- Carries the rotor and propeller of a small drone motor.
- Datum: the shaft's lower end, heights upward.
- Two ball bearings, 4 mm bore, at 0 to 4 and 7.7 to 11.7. The shaft must slide in by hand, because a press force would cross the balls.
- An O-ring, 4 x 1 mm, lies on the upper inner ring and must be squeezed to 0.85 mm to preload both bearings.
- Rotor hub: 5 mm bore, from 13.25 to 17.7, fixed on the shaft for life.
- Above it come a propeller hub, 7 mm high with a 5.1 mm bore, and an M5 x 0.8 nut, 7 mm high.
- From below, an M2 x 5 screw with a 0.8 mm washer bears on the lower inner ring.
- Thrust pulls the shaft up with 20 N. Speed reaches 28,900 rpm.
- Make 4,000 a year.

Wear at the bearings and an exact journal decide the material: 420 stainless, turned, hardened and ground.

The journal is 3.99 mm in a 4 mm bore, so it slides in by hand. A collar, 7 mm across and 0.7 mm thick, has its underside at 12.55. That is 0.85 mm above the upper bearing and gives the O-ring its squeeze. The collar's top at 13.25 is the stop for the rotor hub.

The hub's seat is 5.03 mm, 0.03 mm over its bore, for a press fit. It tapers to 5 mm just below the hub's top face. The stud rises 16.5 mm above that face: 14 mm for propeller and nut, and 2.5 mm to spare.

The lower end is tapped M2 for 5.5 mm and drilled to 7.5 mm. The screw enters 4.2 mm and carries the 20 N at about 10 MPa.

The part in build123d (millimetres):

```python
"""Shaft. z counts from the motor's mounting face, so the shaft's lower end, the brief's datum, lies at z = 2.8."""

import math
from build123d import *

M2_CORE = 1.6
LEAD_IN = 0.3
TUBE_TOP = 14.5
BEARING_BORE = 4
BEARING_W = 4
JOURNAL_D = BEARING_BORE - 0.01
BEARINGS_Z = (2.8, TUBE_TOP - BEARING_W)
SEAT_Z = 20.5
STUD_D = 5
STUD_L = 16.5
PRESS = 0.03
COLLAR_D = 7
COLLAR_H = 0.7
O_RING_ROOM = 0.85
COLLAR_Z = TUBE_TOP + O_RING_ROOM
BELL_HUB_Z = COLLAR_Z + COLLAR_H
SHAFT_Z, SHAFT_TOP = BEARINGS_Z[0], SEAT_Z + STUD_L
SEAT_END, STUD_CHAMFER = SEAT_Z - 0.5, 0.6
SHAFT_THREAD = 5.5
SHAFT_DRILL = 7.5


def half_section(points):
    """The face (radius, height) that a round piece is revolved from."""
    return Face(Wire.make_polygon([(r, 0, z) for r, z in points]))


def drill_point(d):
    return d / 2 / math.tan(math.radians(59))


journal, seat, stud = JOURNAL_D / 2, (STUD_D + PRESS) / 2, STUD_D / 2
with BuildPart() as shaft:
    revolve(half_section([
        (0, SHAFT_Z + SHAFT_DRILL + drill_point(M2_CORE)), (M2_CORE / 2, SHAFT_Z + SHAFT_DRILL), (M2_CORE / 2, SHAFT_Z + SHAFT_THREAD), (1, SHAFT_Z + SHAFT_THREAD),
        (1, SHAFT_Z), (journal - LEAD_IN, SHAFT_Z), (journal, SHAFT_Z + LEAD_IN), (journal, COLLAR_Z),
        (COLLAR_D / 2, COLLAR_Z), (COLLAR_D / 2, BELL_HUB_Z), (seat, BELL_HUB_Z), (seat, SEAT_END), (stud, SEAT_Z - 0.2),
        (stud, SHAFT_TOP - STUD_CHAMFER), (stud - STUD_CHAMFER, SHAFT_TOP), (0, SHAFT_TOP)]), Axis.Z)

result = shaft.part
```
